Needed: one foot a year for the column that carries a robot's arm. It spreads the column's load into a thin deck and also holds a bumper block under that deck. Positions are from the arm's yaw axis: sideways, then fore and aft.

- Column sides: M3 threads in their lower edges, at ±24 mm, 12 mm ahead and 22 mm behind. The column is 54 mm wide and is assembled with this foot before it goes on the robot.
- Deck, 3 mm aluminium: M3 threads at ±31.5 mm, 22 mm ahead, 3 mm behind and 28 mm behind.
- Bumper block below the deck: 4.5 mm holes at ±17.5 mm, 25.5 mm ahead and 13.5 mm behind. Its screws come from below.
- Loads: 7 N m of tilt from the arm; 140 N upward if the robot falls onto its bumper.
- The foot must lie flat on the deck. Dry indoor use.

Three neighbours are screwed together here, so the foot is a plain plate with three sets of holes. It measures 70 × 70 × 6 mm, in 6061-T6, laser cut and then drilled.

The column's screws enter from underneath. Their holes are countersunk, so the heads don't keep the foot off the deck. Six 3.4 mm holes lie outside the column's walls, where a key reaches the deck screws from above. They are 63 mm apart across the robot, so a sideways tilt of 7 N m puts 7 / 0.063 = 111 N on a row of three.

The bumper's screws end in four M4 threads in the foot itself. At 6 mm the plate gives them one and a half diameters of thread; the 3 mm deck alone would give half of that. An upward blow presses the bumper's block against deck and foot; the screws hold it against scrapes from the side.

The model, in build123d:

```python
"""Column foot. The arm's yaw axis stands at x = 0, y = -168; ahead is -y, and the face on the deck is z = 0."""

from build123d import *

SIDES = (-1, 1)
CLEAR = {2.5: 2.9, 3: 3.4, 4: 4.5, 5: 5.5, 10: 11}  # ISO 273, medium
LEAD_IN = 0.4


def both(*points):
    """The points, and their mirror images across the centre line."""
    return [(side * x, y) for x, y in points for side in SIDES]


def corners(dx, dy, about=(0, 0)):
    return [(about[0] + i * dx / 2, about[1] + j * dy / 2) for i in SIDES for j in SIDES]


WALL = 6
HORN_Z = 21
FOOT_W, FOOT_FRONT, FOOT_BACK = 70, -202, -132
FOOT_SCREWS = both((31.5, -190), (31.5, -165), (31.5, -140))
BLOCK_Y = -174
BLOCK_SCREWS = corners(35, 39)
UP = (0, 0, 1)
DOWN = (0, 0, -1)


def on(point, normal=UP, x=None):
    """A place on a face, with z out of that face."""
    return Location(Plane(origin=point, z_dir=normal, x_dir=x))


def spots(points, z, normal=UP):
    return [on((x, y, z), normal) for x, y in points]


def moved(points, by):
    return [(x + by[0], y + by[1]) for x, y in points]


def shape(points, r=0):
    """A polygon with round corners."""
    with BuildSketch() as sketch:
        Polygon(*points, align=None)
        if r:
            fillet(sketch.vertices(), r)
    return sketch.sketch if sketch.face().normal_at().Z > 0 else Sketch([-sketch.face()])


def panel(x0, x1, y0, y1, r):
    return shape([(x0, y0), (x1, y0), (x1, y1), (x0, y1)], r)


def half_section(*points, lead_in=LEAD_IN):
    """Half the section of a round piece through (diameter, z) corners, with a lead-in on each square outside corner."""
    path = [Vector(d / 2, z) for d, z in points]
    turning = sum(a.cross(b).Z for a, b in zip(path, path[1:] + path[:1]))
    broken = []
    for before, corner, after in zip(path[-1:] + path[:-1], path, path[1:] + path[:1]):
        a, b = before - corner, after - corner
        square = corner.X > 0 and abs(a.dot(b)) < 1e-6 and b.cross(a).Z * turning > 0
        if lead_in and square and min(a.length, b.length) > 2.2 * lead_in:
            broken += [corner + a.normalized() * lead_in, corner + b.normalized() * lead_in]
        else:
            broken.append(corner)
    return Plane.XZ * shape([(p.X, p.Y) for p in broken])


def round_body(*points, lead_in=0):
    with BuildPart() as body:
        revolve(half_section(*points, lead_in=lead_in), Axis.Z)
    return body.part


def countersunk(size, depth):
    """The hole of an ISO 10642 screw."""
    head = 2.24 * size + 0.1
    return round_body((0, 0), (head, 0), (CLEAR[size], (CLEAR[size] - head) / 2), (CLEAR[size], -depth), (0, -depth))


def holes(tool, places):
    """Sinks the tool into the part in hand at each place."""
    add([place * tool for place in places], mode=Mode.SUBTRACT)


def circles(d, points):
    """Cuts round holes in the sketch in hand."""
    with Locations(*points):
        Circle(d / 2, mode=Mode.SUBTRACT)


COLUMN_FOOT_SCREWS = both((HORN_Z + WALL / 2, -180), (HORN_Z + WALL / 2, -146))

with BuildPart() as foot:
    with BuildSketch():
        add(panel(-FOOT_W / 2, FOOT_W / 2, FOOT_FRONT, FOOT_BACK, 4))
        circles(CLEAR[3], FOOT_SCREWS)
        circles(4, moved(BLOCK_SCREWS, (0, BLOCK_Y)))  # M4
    extrude(amount=WALL)
    holes(countersunk(3, WALL), spots(COLUMN_FOOT_SCREWS, 0, DOWN))

result = foot.part
```
